Closing the rear of a mains outlet and holding the outlet in its panel is this part's job. Datum: centre of the open end of the outlet's shell, z toward the plug. The shell is 22.5 x 23.6 mm with 1.2 mm corners and walls of 1 mm or more, and widens by 0.5 degrees a side toward the plug. Only at the contacts' seats, cut 0.91 mm deep into its open end, is the wall thinner, down to 0.53 mm.

The panel's outer face is at z = 19.6. Its wall is 1.68 mm thick with paint, 2.1 at most. The outlet goes in from outside through a cut-out that is 26.1 mm square before paint, one corner clipped by 1.8 mm; the shell's spigot fills the first 1 mm. Three contacts rest on this part, and their tabs, 0.91 mm thick and up to 6.8 wide in x, pass through at (±6.35, -0.46) and (0, -10.76), with a 0.75 mm inside bend. Bare wires cross from z = -6.8. A plug pulls with 67 N. 180,000 are needed a year, in a flame-retardant insulator.

I mould it in V0 polycarbonate as a cap with two snap arms, so the outlet needs no screws. A 2 mm skirt locates it on the shell, and a ridge 0.4 mm high round the floor melts into an ultrasonic weld.

The arms are 14 mm wide and stand beside the shell. Each has two steps: one catches 1.85 mm behind the panel's face, the other 2.15 mm behind it, for a wall with thick paint. To pass the painted cut-out an arm bends in by about 1 mm, and the shell leaves it about 1.1 mm. With its nose in the cut-out the strain is 1.5 x 1.3 x 1.0 / 15.5² = 0.8 %. It peaks earlier, when the cut-out's edge bears on the arm's slope 7.3 mm above the skirt and bends it in by 0.3 mm there: 1.5 x 1.3 x 0.3 / 7.3² = 1.1 %, which polycarbonate takes. The first step's 0.5 mm overlap carries the 67 N pull at 5 MPa.

The outline of 25 x 25.6 mm passes the cut-out, and 2.3 mm corners clear its clipped one. The floor is 3 mm thick, with a slot for each tab and a slope that clears its bend.

CAD program (FreeCAD, mm):

```python
"""Outlet base."""

import math
import FreeCAD as App
import Part
from FreeCAD import Vector

COAT_ROOM = 0.2
FACE = 28
BLADE_X, PIN_Y = 12.7 / 2, 11.9 / 2
SPIGOT = 25.8
SPIGOT_H = 1
OUTLET_CUT, PLAY = SPIGOT + COAT_ROOM + 0.1, 0.2
SHELL_W = 22.5
SHELL_H = 23.6
SHELL_D = 19.6
SHELL_R = 1.2
DRAFT = 0.5
ROOM_PLAY = 0.6
LEDGE = 0.6
BASE_W, BASE_H, BASE_R, FLOOR, SKIRT = 25, 25.6, 2.3, 3, 2
RIDGE_W, RIDGE_H, RIDGE_IN = 0.55, 0.4, 0.1  # energy director, so far inside the shell's outline
ARM_W, HEEL, BARB, SECOND_BARB = 14, 0.5, 0.5, 0.4  # the heel stays in the cut-out and bears on its edge
SNAP_THIN, SNAP_THICK = 1.85, 2.15  # the first step catches behind the coated wall, the second behind one at its thickest
ARM_NOSE = OUTLET_CUT / 2 + BARB + SECOND_BARB
CONTACT_T, CONTACT_R = 0.91, 0.75  # half-hard brass strip, and the radius of its bends
BLADE_W, EARTH_W = 8, 4.8  # widths of the contacts
NECK_W = 4.3  # a tab's width at its bend
FORK_SLOT = 2.5
FORK_W = NECK_W + FORK_SLOT
POLES = {"line": (BLADE_W, BLADE_X, PIN_Y), "neutral": (BLADE_W, -BLADE_X, PIN_Y), "earth": (EARTH_W, 0, -PIN_Y)}


def root_end(width):
    """A contact's root is flat so far to each side of its middle; then the tab bends down."""
    return width / 2 + ROOM_PLAY + LEDGE


def tab_y(width):
    return -root_end(width) - CONTACT_R - CONTACT_T / 2


def rounded(width, height, radius, z=0):
    x, y = width / 2 - radius, height / 2 - radius
    centres = [(x, y), (-x, y), (-x, -y), (x, -y)]
    arcs = [
        Part.makeCircle(radius, Vector(cx, cy, z), Vector(0, 0, 1), 90 * i, 90 * (i + 1))
        for i, (cx, cy) in enumerate(centres)
    ]
    edges = []
    for arc, following in zip(arcs, arcs[1:] + arcs[:1]):
        edges += [arc, Part.makeLine(arc.Vertexes[-1].Point, following.Vertexes[0].Point)]
    return Part.Wire(edges)


def tapered(width, height, radius, z, taper):
    """A rounded block from the XY plane to z, narrowing by taper degrees on each side."""
    inset = abs(z) * math.tan(math.radians(taper))
    end = rounded(width - 2 * inset, height - 2 * inset, radius - inset, z)
    return Part.makeLoft([rounded(width, height, radius), end], True, True)


def prism(points, direction):
    return Part.Face(Part.makePolygon(points + points[:1])).extrude(direction)


edge, top, first, second = OUTLET_CUT / 2, SHELL_D - SPIGOT_H - PLAY, SHELL_D - SNAP_THIN, SHELL_D - SNAP_THICK

# snap arms
arm = [(BASE_W / 2, 0), (ARM_NOSE, second), (edge + BARB, second), (edge + BARB, first), (edge, first), (edge, top),
       (edge - HEEL, top), ((SHELL_W + PLAY) / 2, SKIRT)]
arms = prism(
    [Vector(x, -ARM_W / 2, z) for x, z in arm + [(-x, z) for x, z in reversed(arm)]],
    Vector(0, ARM_W, 0),
)
arm_top = ARM_W / 2 - SHELL_D * math.tan(math.radians(2 * DRAFT))
arms = arms.common(prism(
    [Vector(-FACE, y, z) for y, z in [(-ARM_W / 2, 0), (ARM_W / 2, 0), (arm_top, SHELL_D), (-arm_top, SHELL_D)]],
    Vector(2 * FACE, 0, 0),
))

floor = tapered(BASE_W, BASE_H, BASE_R, -FLOOR, 2 * DRAFT)
skirt = Part.Face(rounded(BASE_W, BASE_H, BASE_R)).extrude(Vector(0, 0, SKIRT))
pocket = Part.Face(rounded(SHELL_W + PLAY, SHELL_H + PLAY, SHELL_R)).extrude(Vector(0, 0, SKIRT))
base = arms.fuse(floor).fuse(skirt).cut(pocket).removeSplitter()

# energy director
ridge, hollow = (
    tapered(SHELL_W - 2 * inset, SHELL_H - 2 * inset, SHELL_R - inset, RIDGE_H, taper)
    for inset, taper in ((RIDGE_IN, 30), (RIDGE_IN + RIDGE_W, -30))
)
base = base.fuse(ridge.cut(hollow))

for width, x, y in POLES.values():  # a slot for each tab, and a slope under its bend
    slot_y = y + tab_y(width)
    slot_w, slot_t = FORK_W + PLAY, CONTACT_T + PLAY
    slot = Part.makeBox(slot_w, slot_t, 2 * FLOOR, Vector(x - slot_w / 2, slot_y - slot_t / 2, -FLOOR))
    slope_x, slope_y = x - (NECK_W + PLAY) / 2, slot_y + CONTACT_T / 2
    slope = prism(
        [Vector(slope_x, slope_y, 0), Vector(slope_x, slope_y, -CONTACT_R), Vector(slope_x, slope_y + CONTACT_R, 0)],
        Vector(NECK_W + PLAY, 0, 0),
    )
    base = base.cut(slot).cut(slope)

result = base.removeSplitter()
Part.show(result)
```
